Inside a solenoid valve's armature hangs a small bellows, with full gas pressure outside it and low pressure inside. This piece joins the bellows' upper end to the armature.

Datum: the armature's top face, on the axis.

- The armature is stainless 430. Its top has a counterbore 8.5 mm in diameter and 1.5 mm deep, over an 8 mm bore.
- The bellows is thin stainless, 7.5 mm outside and 5 mm inside. Its upper end lies 1.5 mm below the datum.
- A fixed rod, 2.9 mm in diameter, runs through the middle. The armature slides 0.75 mm along it and must not rub.
- The bellows' inside must stay open to the space above.
- A magnet pole faces the armature's top, so this area should add to the pull. Nothing may stand above the datum.
- 10 bar from below, about 26 N; both joints gas-tight.
- 1,500 a year, in dry nitrogen.

The top face lies opposite the pole, so the collar is of the same ferritic stainless 430 as the armature. It carries flux there and welds to like metal.

It is a turned disc, 8.47 mm in diameter and 1.5 mm thick, that fills the counterbore flush. The 0.03 mm of play suits a laser weld without filler. Below it a spigot, 4.97 mm in diameter and 0.6 mm long, centres the bellows for the second weld.

The 3.6 mm bore leaves 0.35 mm around the rod. That is enough to avoid rubbing and to vent the inside of the bellows, and it still leaves a 0.68 mm wall in the spigot. The piece is passivated.

The part in build123d (millimetres):

```python
"""Bellows collar. The origin is on the disc's underside, 1.5 mm below the armature's top face."""

from build123d import *

UP = (Align.CENTER, Align.CENTER, Align.MIN)
DOWN = (Align.CENTER, Align.CENTER, Align.MAX)
BELLOWS_BORE = 5
COLLAR_D, COLLAR_BORE, COLLAR_T, COLLAR_SPIGOT = 8.5, 3.6, 1.5, 0.6
WELD_PLAY = 0.03

with BuildPart() as part:
    Cylinder((COLLAR_D - WELD_PLAY) / 2, COLLAR_T, align=UP)
    Cylinder((BELLOWS_BORE - WELD_PLAY) / 2, COLLAR_SPIGOT, align=DOWN)
    Hole(COLLAR_BORE / 2)

result = part.part
```
